- Reinforce the 3 mm steel side of a small tracked vehicle's tub where a track drive is bolted on. 40 a year.
- Datum: the drive axis, on the side's outer face.
- The drive's 62 mm round pilot passes outward through a 62.4 mm hole in the side, which centres it.
- Four M8 screws on an 80 mm circle, at 45° to the horizontal, enter from outside and clamp the drive against the inner face.
- The track pulls with up to 1.6 kN, 62 mm outside the datum face; drive torque peaks at 97 Nm.
- The side ends 68 mm behind the axis and 62.4 mm below it. Keep within 95 mm ahead and 115 mm above.
- Passing chain pins leave 15 mm outside the side. The track's shoes, which pass 91 mm or more from the axis, leave only 12 mm.
- Wet, muddy surroundings; the tub is welded and then coated.

The overhung pull bends the thin side with about 1,600 × 0.062 = 99 Nm, so the metal is needed under the screw heads and out to stiffer edges. I use a flat 4 mm S235 plate, laser-cut and welded to the outside. Where both plates act together, 7 mm instead of 3 mm cuts bending stress by (7/3)², or 5.4 times.

The plate is 138 × 132 mm. It runs flush to the side's rear and lower edges, close to the end wall and floor, which take the load on. Its 63 mm bore is wider than the hole in the side, so the side alone centres the drive and the weld needn't be exact to a tenth. Four 9 mm holes clear the M8 screws. At 4 mm thick it leaves 11 mm to the chain pins, and 8 mm to the shoes where they sweep past its upper rear corner, 96 mm from the axis. Mild steel welds readily to the tub and shares its coating.

CAD program (FreeCAD, mm):

```python
"""Drive doubler."""

import math
import FreeCAD as App
import Part
from FreeCAD import Vector

TUB_REAR = 484
TUB_FLOOR = 48
DOUBLER = (138, 132, 4)
PITCH = 31.75
PLATFORM = 11
SHOE, PAD_T = (54, 100, 3), 15
PIN_Z = PLATFORM + SHOE[2] + PAD_T
SPROCKET_TEETH = 16
SPROCKET_R = PITCH / 2 / math.sin(math.pi / SPROCKET_TEETH)
SPROCKET_X = 416
SPROCKET_Z = PIN_Z + SPROCKET_R
DRIVE_PCD = 80
DRIVE_PILOT = 62
CLEARANCE = {3: 3.4, 4: 4.5, 5: 5.5, 6: 6.6, 8: 9, 12: 13}


def polar(r, angle, z=0):
    return Vector(r * math.cos(math.radians(angle)), r * math.sin(math.radians(angle)), z)


def bolt_circle(pcd, count, start=0, z=0):
    return [polar(pcd / 2, start + 360 * k / count, z) for k in range(count)]


def pierce(shape, d, points, start, end):
    """Round holes through sheet."""
    for p in points:
        shape = shape.cut(Part.makeCylinder(d / 2, end - start, Vector(p.x, p.y, start)))
    return shape


DRIVE_SCREWS = bolt_circle(DRIVE_PCD, 4, 45)

length, high, t = DOUBLER
doubler = Part.makeBox(length, high, t, Vector(TUB_REAR - SPROCKET_X - length, TUB_FLOOR - SPROCKET_Z, 0))
doubler = doubler.makeFillet(3, [e for e in doubler.Edges if e.BoundBox.ZLength > t / 2])
doubler = pierce(doubler, DRIVE_PILOT + 1, [Vector(0, 0, 0)], 0, t)
doubler = pierce(doubler, CLEARANCE[8], DRIVE_SCREWS, 0, t)

result = doubler
Part.show(result)
```
